A motor controller rides on the drone's arm beside each motor, half of them upside down. It needs a cover that guards it and carries off its heat into the rotor's wash.

The controller is a potted, waterproof block of 86 x 44 x 14 mm with 6 mm corners. It is bonded to the inside of the cover. A flat plate 52 mm wide closes the cover from the open side; take that plate's face and the controller's middle as datum. The plate has M3 clearance holes at (±49, ±21.5). On the end toward the motor, a plug 25 mm wide goes into the block, from 1 to 10 mm above the plate. The spinning motor begins 66 mm from the datum on that side.

Each controller draws 35 A in a loaded hover and 86 A at most, at 52 V. Rain gets in through the plate and must be able to leave in either position. 960 a year.

Heat decides the material: aluminium 6061, milled from solid so that the controller lies flat against the roof.

The housing is 108 x 52 x 19 mm and ends 12 mm short of the motor. Its pocket is 88 x 46 mm and 14.5 mm deep, 1 mm clear of the controller at each side. The side walls are 3 mm thick. The ends are 10 mm thick, for four blind M3 threads 10 mm deep.

The roof is 4.5 mm thick. Seven grooves, 4 mm wide and 3 mm deep at a 6 mm pitch, turn its outside into cooling ribs and leave 1.5 mm over the controller.

A 26 mm notch in the motor end lets the plug in. It is as deep as the pocket, so an upside-down housing has no sill there and water runs out under the plug. The top edges have a 4 mm chamfer, and tumbling breaks the ribs' edges.

CAD program (build123d, mm):

```python
"""Controller housing."""

from build123d import *

PITCH = {2: 0.4, 3: 0.5, 4: 0.7, 6: 1.0}  # metric coarse
HOUSING_THREAD = 10
HOUSING_L = 108
HOUSING_W = 52
HOUSING_H = 19
HOUSING_R = 6
HOUSING_ROOM, HOUSING_ROOM_R, HOUSING_CHAMFER = (88, 46, 14.5), 6.5, 4
RIB_H, RIB_PITCH, RIB_GAP, RIB_GAPS = 3, 6, 4, 7
HOUSING_SCREW = (49, 21.5)
PHASE_NOTCH = (26, HOUSING_ROOM[2])
Z = Vector(0, 0, 1)
UP = (Align.CENTER, Align.CENTER, Align.MIN)
BOTH = (1, -1)


def toward(at, way, x=None):
    """A place at a point, with z along a direction."""
    return Location(Plane(at, x_dir=x, z_dir=way))


def corners(x, y):
    return [(i * x, k * y) for i in BOTH for k in BOTH]


def hole(at, way, d, depth):
    with Locations(toward(at, way)):
        Cylinder(d / 2, depth, align=UP, mode=Mode.SUBTRACT)


def tapped(at, way, d, depth):
    """A blind thread, with its tap drill three pitches deeper."""
    hole(at, way, d, depth)
    hole(at, way, d - PITCH[d], depth + 3 * PITCH[d])


with BuildPart() as housing:
    with BuildSketch():
        RectangleRounded(HOUSING_L, HOUSING_W, HOUSING_R)
    extrude(amount=HOUSING_H)
    chamfer(housing.edges().group_by(Axis.Z)[-1], HOUSING_CHAMFER)
    with Locations((0, 0, HOUSING_H - RIB_H)), GridLocations(0, RIB_PITCH, 1, RIB_GAPS):
        Box(HOUSING_L, RIB_GAP, RIB_H, align=UP, mode=Mode.SUBTRACT)
    with BuildSketch():
        RectangleRounded(*HOUSING_ROOM[:2], HOUSING_ROOM_R)
    extrude(amount=HOUSING_ROOM[2], mode=Mode.SUBTRACT)
    with Locations((HOUSING_L / 2, 0, 0)):
        Box(30, *PHASE_NOTCH, align=UP, mode=Mode.SUBTRACT)
    for x, y in corners(*HOUSING_SCREW):
        tapped((x, y, 0), Z, 3, HOUSING_THREAD)

result = housing.part
```
